- Lets infrared light in to a remote-control sensor, and red light out from a standby lamp, through a television's front.
- Datum: the seat on the back of the front panel, at the opening's centre; forward is outward.
- Opening: 18×9 mm, corners of radius 2, 5 mm deep to the outer skin at its centre. The skin is bowed: the depth is 5.43 mm at the end by the lamp and 4.55 mm at the other.
- Lamp: diameter 3, centred 5.5 to one side, its tip 1 mm ahead of the seat.
- A circuit board's edge, 18 wide, stands 1.7 behind the seat and from 4.9 to 6.5 below the centre.
- Must stay put before the board is fitted, and when a finger pushes it.
- Indoors; 200,000 a year.

Clear polycarbonate passes both red and near-infrared light and is tough enough for a light press fit. The window is injection-moulded, parted behind its flange.

Its nose is 18.08 x 9.08 mm for the first 2.5 mm, a 0.08 mm press in the opening that holds it during assembly. Beyond that it tapers, which leads it in, and ends at 5 mm, flush with the skin at the opening's centre. Its face is square to the nose while the skin slopes, so it stands 0.45 mm proud at the end away from the lamp and lies 0.43 mm deep at the lamp's end. This affects only the looks; a flush face would have to slope by 2.8°, and the window would then have a right way round.

The 21 x 13 mm flange cannot pass outward. It is 1.5 mm thick, so the board's edge stands 0.2 mm behind it and stops it from being pushed in.

The back is hollowed to about 15 x 6 mm. This makes room for the lamp's tip and leaves a front 1.5 mm thick, close to the flange's thickness.

CAD program (OpenSCAD, mm):

```openscad
// Sensor window. It lies between the cabinet's front and the main board, whose nose backs its flange.

$fn = 96;

DRAFT = 1 / 50;
WINDOW_W = 18;
WINDOW_H = 9;
WINDOW_T = 1.5;

eps = 0.01;

// A rounded block along y, of the given size at y_from, that narrows by draft on every side.
module drafted(width, height, radius, y_from, y_to, draft) {
    length = y_to - y_from;
    translate([0, y_from, 0])
        rotate([-90, 0, 0])
            hull()
                for (x = [-1, 1], y = [-1, 1])
                    translate([x * (width / 2 - radius), y * (height / 2 - radius), 0])
                        cylinder(h = length, r1 = radius, r2 = radius - draft * length);
}

module window() {
    difference() {
        union() {
            drafted(WINDOW_W + 3, WINDOW_H + 4, 2, -WINDOW_T, 0, 0);
            hull() {
                drafted(WINDOW_W + 0.08, WINDOW_H + 0.08, 2.04, -eps, 2.5, 0);
                drafted(WINDOW_W + 0.08, WINDOW_H + 0.08, 2.04, 2.5, 5, 0.05);
            }
        }
        // The draft carries on through the eps, so the opening keeps its size at the face.
        drafted(
            WINDOW_W - 3 + 2 * DRAFT * eps,
            WINDOW_H - 3 + 2 * DRAFT * eps,
            0.8 + DRAFT * eps,
            -WINDOW_T - eps, 3.5, DRAFT
        );
    }
}

window();
```
